- Job: carries one rotor of a small quadcopter and covers its speed controller. Datum: the aircraft's middle, x outward, y rearward, z up from the lower plate.
- Motor on top at (135, 114): 30 mm base, four M3 threads 4 mm deep on a 19 mm circle. It lifts 23 N.
- Plates clamp the arm at z = 0 and 12, with M3 bolts at (55, 89), (20.5, 79.5) and (13, 110).
- Speed controller on the lower plate: 39 × 18 mm about (27.5, 95.5), needing 7 mm of height.
- Three 2.2 mm motor leads come down from the arm's top to the lower plate at x = 48, y = 90 to 101.
- A side rail, x = 15 to 25, ends at y = 69.7. Its last 12 mm are a tongue 5.7 mm high, on the lower plate.
- Keep x < 15 clear up to y = 105. The opposite arm meets this one at x = 0; another block starts at y = 118.3.
- A thin lead crosses low down, slantwise between x = 0 and 6.
- Outdoors, cheap; 4,000 a year, and as many of the opposite hand.

Depth is what this arm needs, both for stiffness and to cover the controller, so I rout it from 12 mm plywood and varnish it. No mould is needed for either hand.

- Two 8 mm chords run either side of a pointed window and join in a 16.5 mm neck. The motor leads dive through the window into a groove 4 mm deep.
- The controller's pocket is 19 mm wide and 7.5 mm deep, from below. Its 4.5 mm roof ties the chords.
- The weakest section is the pocket's end, 85 mm from the rotor: 23 × 85 N·mm on about 340 mm³ is 6 MPa, low for plywood.
- The lap over the rail keeps 5.7 mm of wood, so both tongues fit even in a sheet 0.5 mm thin.
- The motor's four holes are 4.6 mm, for sleeves that take the screws' preload off the wood. They are sunk from below for the heads, 3.6 mm in a full 12 mm sheet. A fixed 3.6 mm would leave 7.9 mm of wood in a sheet 0.5 mm thin, less than the 8 mm sleeve, and the motor would sit loose. So the arm is routed with its upper face down on the table, and the sinks' depth is set from the table, which leaves 8.4 mm of wood in any sheet: the sleeve's 8 mm, and 0.4 mm for the screws to squeeze.
- A rebate 6 mm deep, from x = 0 to 6, passes the thin lead.

CAD program (build123d, mm):

```python
"""Arm. Rear left and front right arm: two chords that meet at the motor pad."""

import math
from build123d import *

ROTOR_X, ROTOR_Y = 135, 114
PLY = 12
BODY_HALF, BAY_HALF = 25, 15
INSIDE_R = 2.1
LAP_PLAY = 0.3  # in laps and butts of routed plywood
LAP_T = PLY / 2 - LAP_PLAY
PAD_R, NECK_HALF, NECK_LENGTH, CHORD = 14.5, 8.25, 26, 8
SWEEP, FLARE = 6.5, 19  # outer and inner edge, degrees from x
NOSE_HALF, NOSE_Y, NOSE_R = 16, 118, 8
WINDOW_X, WINDOW_TIP_R = 63, 1.6
POCKET_X, POCKET_HALF, POCKET_ROOF = 50, 9.5, 4.5  # room of the speed controller; its roof ties the two chords together
GROOVE_DEPTH, GROOVE_Y, GROOVE_HALF, FUNNEL = 4, 100, 4, (58, 88.5)  # way of the motor leads; x where it widens and y that it widens to
REBATE_HALF, REBATE_DEPTH = 6, 6  # way of the camera and aerial leads
LAP_FROM, LAP_TO = 58, 70  # half lap with the side rail
MOTOR_PCD, RELIEF_D, SINK_D = 19, 6, 6.4  # motor face: four M3 on a 19 mm circle
SLEEVE_HOLE = 4.6
SLEEVE_LENGTH = 8
PAD_SQUEEZE = 0.4  # tightened to 0.6 N m, a screw draws its washer this far into the plywood before it meets the sleeve
SINK_DEPTH = PLY - SLEEVE_LENGTH - PAD_SQUEEZE  # in a full sheet; routed to a depth set from the upper face, so that any sheet keeps 8.4 mm of wood here
BOLT_HOLE = 3.2
ARM_BOLTS = [(55, 89), (20.5, 79.5), (13, 110)]
RAIL_X = (BODY_HALF + BAY_HALF) / 2
FORK_Y = 111
ESC_Y = 95.5
UP = (Align.CENTER, Align.CENTER, Align.MIN)


def sin(angle):
    return math.sin(math.radians(angle))


def cos(angle):
    return math.cos(math.radians(angle))


def tan(angle):
    return math.tan(math.radians(angle))


def outline(corners, plane=Plane.XY):
    """A face through corners (x, y) or (x, y, radius)."""
    with BuildSketch() as face:
        Polygon(*[c[:2] for c in corners], align=None)
        for c in corners:
            if len(c) > 2:
                fillet(face.vertices().sort_by_distance((*c[:2], 0))[0], c[2])
    return plane * face.sketch


def neck(along, across=0):
    """A point of the arm, from the rotor's axis: along the neck toward the root, and across it toward the outer edge."""
    return ROTOR_X - along * cos(SWEEP) - across * sin(SWEEP), ROTOR_Y - along * sin(SWEEP) + across * cos(SWEEP)


def outer_edge(x, inset=0):
    return ROTOR_Y + (x - ROTOR_X) * tan(SWEEP) + (NECK_HALF - inset) / cos(SWEEP)


def inner_edge(x, inset=0):
    x0, y0 = neck(NECK_LENGTH, -NECK_HALF)
    return y0 + (x - x0) * tan(FLARE) + inset / cos(FLARE)


MOTOR_SCREWS = [neck(a * MOTOR_PCD / 2 * cos(45), b * MOTOR_PCD / 2 * sin(45)) for a in (1, -1) for b in (1, -1)]
GROOVE = [(POCKET_X - 3, FUNNEL[1]), (FUNNEL[0], GROOVE_Y - GROOVE_HALF), (WINDOW_X + 3, GROOVE_Y - GROOVE_HALF), (WINDOW_X + 3, GROOVE_Y + GROOVE_HALF), (POCKET_X - 3, GROOVE_Y + GROOVE_HALF)]


def arm_outline():
    with BuildSketch() as shape:
        add(outline([
            (LAP_PLAY / 2, ESC_Y + POCKET_HALF), (BAY_HALF, ESC_Y + POCKET_HALF, INSIDE_R),
            (BAY_HALF, LAP_FROM), (BODY_HALF, LAP_FROM), (BODY_HALF, inner_edge(BODY_HALF), 3), (*neck(NECK_LENGTH, -NECK_HALF), 20),
            neck(0, -NECK_HALF), neck(0, NECK_HALF), (NOSE_HALF, outer_edge(NOSE_HALF), NOSE_R), (NOSE_HALF, NOSE_Y), (LAP_PLAY / 2, NOSE_Y)]))
        with Locations(neck(0)):
            Circle(PAD_R)
        fillet([shape.vertices().sort_by_distance((*neck(math.sqrt(PAD_R**2 - NECK_HALF**2), side * NECK_HALF), 0))[0] for side in (1, -1)], 4)
    return shape.sketch


def arm_window():
    tip = WINDOW_X + (outer_edge(WINDOW_X, CHORD) - inner_edge(WINDOW_X, CHORD)) / (tan(FLARE) - tan(SWEEP))
    return outline([(WINDOW_X, inner_edge(WINDOW_X, CHORD), WINDOW_TIP_R), (tip, outer_edge(tip, CHORD), WINDOW_TIP_R), (WINDOW_X, outer_edge(WINDOW_X, CHORD), WINDOW_TIP_R)])


with BuildPart() as arm:
    extrude(arm_outline(), amount=PLY, dir=(0, 0, 1))
    extrude(arm_window(), amount=PLY, dir=(0, 0, 1), mode=Mode.SUBTRACT)
    with BuildSketch():
        with Locations((0, ESC_Y)):
            RectangleRounded(2 * POCKET_X, 2 * POCKET_HALF, INSIDE_R)
    extrude(amount=PLY - POCKET_ROOF, mode=Mode.SUBTRACT)
    extrude(outline(GROOVE), amount=GROOVE_DEPTH, dir=(0, 0, 1), mode=Mode.SUBTRACT)
    with Locations((0, FORK_Y)):
        Box(2 * REBATE_HALF, 20, REBATE_DEPTH, align=UP, mode=Mode.SUBTRACT)
    with Locations((RAIL_X, LAP_TO - 10)):
        Box(20, 20, PLY - LAP_T, align=UP, mode=Mode.SUBTRACT)
    with Locations(*ARM_BOLTS):
        Hole(BOLT_HOLE / 2)
    with Locations(neck(0)):
        Hole(RELIEF_D / 2)
    with Locations(*MOTOR_SCREWS):
        Hole(SLEEVE_HOLE / 2)
        Cylinder(SINK_D / 2, SINK_DEPTH, align=UP, mode=Mode.SUBTRACT)

result = arm.part
```
